A small housing is wanted for the top of a slender tube. It holds one microphone that listens for the shock waves of bullets.

Requirements:

- the tube is 13 mm outside and 9 inside, and enters from below by 12 mm; the joint is glued;
- the microphone enters from above. Its barbed rubber seat needs a bore of 16 mm, 12 deep, and its flange, 20 mm across, rests on the top face;
- the microphone's lead passes down into the tube and must not chafe on metal. A nylon bush, 10 mm outside and 4 long, is available;
- keep it light, since it rides on the end of the tube;
- outdoors, two per unit, 600 units of this part a year.

Three bores on one axis make this a lathe part. In 6061-T6 it weighs about 22 g.

From below comes a socket 13.1 mm across and 12 deep. It leaves 0.05 mm all round the tube for glue, and its shoulder sets the height. From above comes the 16 mm bore, 12 mm deep, for the rubber barbs. Between them a 10 mm neck, 4 mm long, holds the nylon bush, so the lead never touches a metal edge. Those three lengths add up to the head's 28 mm.

The outside is 24 mm. This gives the microphone's 20 mm flange a full seat, even inside the 1 mm chamfer on the top edge, and leaves 4 mm of wall round the bore. The lower edge has a 2 mm chamfer, and small lead-ins at both mouths help the tube and the rubber to start.

CAD program (CadQuery, mm):

```python
"""Stalk head."""

import cadquery as cq

LEAD = 0.5  # lead-in chamfer
MIC_D = 16
MIC_L = 14
STALK_D = 13
HEAD_D = 24
HEAD_L = 28
HEAD_SOCKET = 12
BUSH_D = 10

r, socket, mic = HEAD_D / 2, STALK_D / 2 + 0.05, MIC_D / 2

profile = [
    (socket + LEAD, 0),
    (r - 2, 0),
    (r, 2),
    (r, HEAD_L - 1),
    (r - 1, HEAD_L),
    (mic + LEAD, HEAD_L),
    (mic, HEAD_L - LEAD),
    (mic, HEAD_L - MIC_L + 2),
    (BUSH_D / 2, HEAD_L - MIC_L + 2),
    (BUSH_D / 2, HEAD_SOCKET),
    (socket, HEAD_SOCKET),
    (socket, LEAD),
]
head = cq.Workplane("XZ").polyline(profile).close().revolve(360, (0, 0), (0, 1))

result = head
```
